Along a robot's forearm, a shaft must carry 40 N m at up to 1,550 rpm between two splined sleeves of 42CrMo4, 38.1 mm outside, that are welded to its ends and face each other 1,087 mm apart. It turns inside another tube of 49.15 mm bore and has to pass a 40 mm hole at its rear end, while a third shaft, a steel tube of 20 mm with a 14.3 mm bore, runs through it at about 3,000 rpm and leans at mid-span on a bush of 29.7 mm with two O-rings, which this shaft must hold and steady. With its sleeves it is 1,199 mm long, supported only at the ends, and runs dry; we need 400 a year.

Torque hardly matters here: 40 N m gives about 6 MPa of shear. What counts is whirl, since this shaft also has to steady a faster one inside it.

A tube of 38.1 mm outside and 30.1 mm inside is the largest that still passes the 40 mm hole with some air, about 1 mm all round. Taken as a plain tube 1,199 mm long on end supports, it whirls near 4,100 rpm, well above its own 1,550. The inner shaft adds about a third to the weight and little stiffness: tied together at mid-span, with the O-rings taken as stiff, the pair whirls near 3,700 rpm. That is the figure that counts, and it lies about 23% above the inner shaft's 3,000. The bore leaves the bush 0.2 mm a side, which its O-rings bridge, and clears the inner shaft by 5 mm.

It is drawn 42CrMo4 tube, sawn square to 1,087 mm. The steel matches the sleeves, and the 4 mm wall gives the butt welds enough metal; the ends are preheated before welding. Nothing else is machined, which keeps a long thin piece off the lathe.

The model, in build123d:

```python
"""Middle drive tube."""

from build123d import *

MIDDLE_TUBE = (38.1, 30.1, -132.5, 1066.5)
SLEEVE_LENGTH = 56


def disc(d, on=Plane.XY):
    with BuildSketch(on) as sketch:
        Circle(d / 2)
    return sketch.sketch


def rod(d, start, end, on=Plane.XY, mode=Mode.ADD):
    extrude(disc(d, on.offset(start)), end - start, dir=on.z_dir, mode=mode)


tube = MIDDLE_TUBE

d, bore, start, end = tube
with BuildPart() as piece:
    rod(d, SLEEVE_LENGTH, end - start - SLEEVE_LENGTH)
    rod(bore, 0, end - start, mode=Mode.SUBTRACT)

result = piece.part
```
